Each of two acid pumps in a cabinet is taken out for service as a unit. This part carries one pump on its shelf. The datum is the shelf's top under the pump's middle; x runs outward along the pump, y to the rear.

- Shelf: x from -80 to 172.5 mm, where a wall stands; y from -77 mm, where a panel stands, to 93 mm. M6 threads at x = ±70, y = 82 mm.
- Two keepers on that panel, at x = ±70 mm, reach back to y = -57 mm, 15.2 mm above the shelf.
- Pump feet: two polypropylene sheets, 10 mm thick, centred on x = ±142 mm, y from -75 to 75 mm. Each has two tenons, 5 mm high and 38 mm wide at the root, at y = ±35 mm.
- Pump: about 12 kg, 150 mm wide.
- Hands and tools come from the rear.
- Acid splashes, 15 to 40 °C.
- 50 a year.

Nobody can reach a screw in front of the pump, so the base is held there without one. Its front edge slides under the two keepers, 1 mm short of the panel, and only the rear edge is bolted. The two 7 mm holes lie 82 mm behind the pump's middle, just clear of its 75 mm half width, so a key goes straight down.

The plate is 15 mm thick, which leaves 0.2 mm under the keepers. Sheet sold as 15 mm can be 0.5 mm thicker, though, and would jam there by 0.3 mm: any that measures more than 15 mm is planed to 15 mm before it is routed. It is 318 mm long: 12 mm beyond each foot for the weld, and 13.5 mm short of the wall.

The inner foot stands 62 mm beyond the shelf's edge. Half the pump's weight there gives 60 N x 62 mm / (169 x 15² / 6 mm³) = 0.6 MPa, low enough for PP under a standing load.

Four blind mortises, 5.5 mm deep and 45 x 10.2 mm for sheet of just 10 mm, place the feet for welding, so that the pump's ends line up. The feet's sheet can be 0.4 mm over its 10 mm, and then wouldn't enter 10.2 mm: it is measured before the base is routed, its thickest reading goes into the program as FOOT_T, and the mortises come out 0.2 mm wider than that. They widen outward only, because the feet's inner faces lie on the pump's ends, 137 mm from its middle. PP withstands splashes and welds to the feet; the plate is routed from sheet.

CAD program (FreeCAD, mm):

```python
"""Pump base."""

import FreeCAD as App
import Part
from FreeCAD import Vector

WALL = 10
THICK = 15  # thicker sheet is planed to this first, or it jams under the keepers
SIDES = (-1, 1)
MORTISE = 45
MORTISE_DEEP = 5.5
MORTISE_PLAY = 0.2
PANEL_Y = 600
PANEL_BACK = PANEL_Y + WALL
PUMP_Y = 687
PUMP_END = 137
FOOT_TENONS = (-35, 35)
FOOT_T = 10  # the feet's sheet: enter its thickest reading, and the mortises follow
BASE_RIM = 12
PUMP_SHELF_D = 170
BASE_BOLT_PITCH = 140
BASE_BOLT_Y = 769
BASE_BOLT_HOLE = 7
CUTTER_R = 4


def span(x0, x1, y0, y1, z0, z1, radius):
    """A block by its faces, its upright edges rounded."""
    block = Part.makeBox(x1 - x0, y1 - y0, z1 - z0, Vector(x0, y0, z0))
    upright = [e for e in block.Edges if e.BoundBox.ZLength > (z1 - z0) / 2]
    return block.makeFillet(radius, upright)


def holes(d, points):
    """Cutters for round holes through the base."""
    return [Part.makeCylinder(d / 2, THICK + 2, Vector(x, y, -1)) for x, y in points]


def row(pitch, count, y=0):
    return [((k - (count - 1) / 2) * pitch, y) for k in range(count)]


def mortises(face, places):
    """Cutters for blind mortises in the face at that height; each is (x, y, angle, thickness of its sheet)."""
    cutters = []
    for x, y, angle, t in places:
        width = t + MORTISE_PLAY
        cutter = span(-MORTISE / 2, MORTISE / 2, -width / 2, width / 2, -MORTISE_DEEP, MORTISE_DEEP, CUTTER_R)
        cutter.Placement = App.Placement(Vector(x, y, face), App.Rotation(Vector(0, 0, 1), angle))
        cutters.append(cutter)
    return cutters


BASE_BOLTS = row(BASE_BOLT_PITCH, 2, BASE_BOLT_Y - PUMP_Y)
SHELF_EDGES = (PANEL_BACK - PUMP_Y, PANEL_BACK + PUMP_SHELF_D - PUMP_Y)

base = span(-PUMP_END - WALL - BASE_RIM, PUMP_END + WALL + BASE_RIM, SHELF_EDGES[0] + 1, SHELF_EDGES[1], 0, THICK, 6)
base = base.cut(holes(BASE_BOLT_HOLE, BASE_BOLTS))
base = base.cut(mortises(THICK, [(s * (PUMP_END + FOOT_T / 2), y, 90, FOOT_T) for s in SIDES for y in FOOT_TENONS]))

result = base
Part.show(result)
```
